A valve's handle needs a fixed piece round its hub that stops it at 0 and 90° and locks it there and at 45°, against 25 N m from a careless hand. Heights count from the flat on the valve's body, which is 22 mm thick with parallel sides: the hub is 24.9 mm in diameter and reaches 35.5 mm, and a 9.9 mm lever rod crosses it at 24.5 mm, leaving on one side and ending on the other in a sprung tip of 5.7 mm diameter that reaches 16 mm from the hub's axis and draws back 4.5 mm. At 0° the valve is open and the rod stands square to the body's parallel sides; it shuts clockwise, seen from the hub's outer end. The piece must neither turn nor lift off, and an M6 set screw in the hub at 7 mm, square to the rod on the side the tip swings to, must be reachable with the valve open. The shop makes 2,000 a year and can't cast metal.

The rod meets its stop only about 13 mm from the axis, so 25 N m becomes 1.9 kN on a small edge. I estimate 340 MPa there, too much for annealed 304. The housing is therefore 17-4PH bar, bought aged to a yield of 725 MPa, so nothing distorts in a later heat treatment.

It is a turned sleeve, 31 mm outside and 25 mm inside. Two legs 4 mm long and 22.2 mm apart straddle the body and stop it turning. An open cut-out, milled from the top, lets the rod swing, and its flanks are the end stops. Its floor at 19.3 mm lies 0.25 mm under the rod, which so keeps the housing down without a screw.

Three 6 mm holes take the tip. At 45° apart they leave 3.8 mm of steel between them at the bore; at 30° only 0.5 mm would remain. A 7 mm hole lines up with the set screw when the valve is open.

The model, in OpenSCAD:

```openscad
// Lock housing. Axis along x; the floor between its legs is x = 0.

$fn = 96;
eps = 0.01;

EDGE = 0.3;  // broken edges
PLATE_T = 11;
PLAY = 0.1;
HOUSING_D = 31;
HOUSING_BORE = 25;
HOUSING_H = 35.5;
LEG_H = 4;
LEG_GAP = 2 * (PLATE_T + PLAY);
ROD_AT = 24.5;
ROD_HOLE = 10;
CUTOUT_AT = ROD_AT - ROD_HOLE / 2 - 2 * PLAY;  // the rod lies over this floor and keeps the housing down
SWING = 90;
LOCK_HOLE = 6;
LOCK_ANGLES = [0, SWING / 2, SWING];
SET_AT = 7;
ACCESS_HOLE = 7;

// Tube along x, its edges broken at the far end
module tube() {
    rotate([0, 90, 0])
        rotate_extrude()
            polygon([
                [HOUSING_BORE / 2, -LEG_H],
                [HOUSING_D / 2, -LEG_H],
                [HOUSING_D / 2, HOUSING_H - EDGE],
                [HOUSING_D / 2 - EDGE, HOUSING_H],
                [HOUSING_BORE / 2 + EDGE, HOUSING_H],
                [HOUSING_BORE / 2, HOUSING_H - EDGE]
            ]);
}

// Hole from the axis out through the wall; angle 0 is +z, 90 is +y
module radial_hole(at, d, angle) {
    translate([at, 0, 0])
        rotate([-angle, 0, 0])
            cylinder(d = d, h = HOUSING_D);
}

module housing() {
    difference() {
        tube();

        // Gap between the legs
        translate([-LEG_H - eps, -HOUSING_D, -LEG_GAP / 2])
            cube([LEG_H + eps, 2 * HOUSING_D, LEG_GAP]);

        // The cut-out's two flanks stop the rod at open and shut
        translate([CUTOUT_AT, ROD_HOLE / 2 - HOUSING_D, ROD_HOLE / 2 - HOUSING_D])
            cube([HOUSING_H, HOUSING_D, HOUSING_D]);

        for (angle = LOCK_ANGLES)
            radial_hole(ROD_AT, LOCK_HOLE, angle);

        radial_hole(SET_AT, ACCESS_HOLE, 90);
    }
}

housing();
```
